On the outside of a welding robot's arm runs a 40 mm cable sleeve, with a 16 mm welding cable beside it, 44 mm from the sleeve's middle. We want both shielded from spatter and knocks between 100 and 450 mm above the shoulder axis.

Two plastic clamps hold the sleeve, at 290 and 334 mm above that axis. Each is 71 mm wide and 58 mm high, with two M6 screws 52 mm apart that go right through into the arm. The clamps' tops are free. The sleeve's middle lies 29 mm below the clamps' tops. Somebody will lean on the guard or hit it, so take 200 N at either end. The cables need side points where they can be tied. 400 a year.

A channel of 3 mm mild steel, laser-cut and bent, does this on the outward side, but for the sleeve's upper end, with no tooling. It runs from 85 to 462 mm above the shoulder axis, so the lower end stands 205 mm beyond the nearest screws.

That overhang decides the shape. A flat strip, 134 x 3 mm, has I = 300 mm⁴ and would give 200 x 205³/(3 x 210,000 x 300) = 9 mm under the push. With 20 mm lips I rises to about 10,900 mm⁴, and the end gives 0.25 mm.

The width follows from the welding cable. Its far side lies 52 mm from the middle and the inside of the lip 64 mm, so the guard overhangs it by 12 mm.

From the side the guard alone falls short. Its lips end 17 mm below the clamps' tops, and the welding cable begins 29 - 8 = 21 mm below them, so that cable lies wholly open there, and 32 of the sleeve's 40 mm. Above the clamps the sleeve also swings aside toward the elbow. At 481 mm its middle is 87 mm off the line, so at 450 mm it already stands over 10 mm out past the guard's edge, which is 67 mm from the middle. It passes out under the lip, so deeper lips would catch it. Below the clamps it needs the same freedom when the shoulder turns. So the lips stay at 20 mm, and what they leave open has to stand spatter and knocks by its own jacket. We ask the harness's designer for a sleeve of aramid fabric coated with silicone rubber, and for a welding cable with a heavy-duty, flame-retardant rubber jacket. Their outside diameters stay at 40 and 16 mm, so that they fit the clamps and the guard.

Four holes of 6.6 mm take the clamps' own screws, so the guard needs no fixing of its own. Each lip has an M5 thread near both ends for the ties. Black powder coat protects the sheet.

The part in CadQuery (millimetres):

```python
"""Cable guard. y is the height above the shoulder axis, and the sleeve's middle lies at x = 0. The web's outward face is on z = 0; z looks toward the arm."""

import cadquery as cq

CLEAR = {3: 3.4, 4: 4.5, 5: 5.5, 6: 6.6, 8: 9, 10: 11, 12: 13.5, 16: 18}

CLAMP_SCREWS = [(-26, 0), (26, 0)]
ARM_CLAMPS = (290, 334)

# The lips stay low, since the sleeve swings out under them; from the side the cables' own jackets take spatter and knocks
thick, wide, lip, start, end = 3, 134, 20, 85, 462
half = wide / 2
bend = 2.5 * thick

guard = (
    cq.Workplane("XZ", origin=(0, start, 0))
    .moveTo(-half, lip)
    .lineTo(-half, bend)
    .tangentArcPoint((-half + bend, 0), relative=False)
    .lineTo(half - bend, 0)
    .tangentArcPoint((half, bend), relative=False)
    .lineTo(half, lip)
    .lineTo(half - thick, lip)
    .lineTo(half - thick, bend)
    .tangentArcPoint((half - bend, thick), relative=False)
    .lineTo(-half + bend, thick)
    .tangentArcPoint((-half + thick, bend), relative=False)
    .lineTo(-half + thick, lip)
    .close()
    .extrude(start - end)
)

screws = (
    cq.Workplane("XY", origin=(0, 0, -1))
    .pushPoints([(x, y) for y in ARM_CLAMPS for x, _ in CLAMP_SCREWS])
    .circle(CLEAR[6] / 2)
    .extrude(thick + 2)
)

# tie screws, M5 through both lips
tie_screws = (
    cq.Workplane("YZ")
    .pushPoints([(start + 14, 13.5), (end - 14, 13.5)])
    .circle(5 / 2)
    .extrude(half + 1, both=True)
)

result = guard.cut(screws).cut(tie_screws)
```
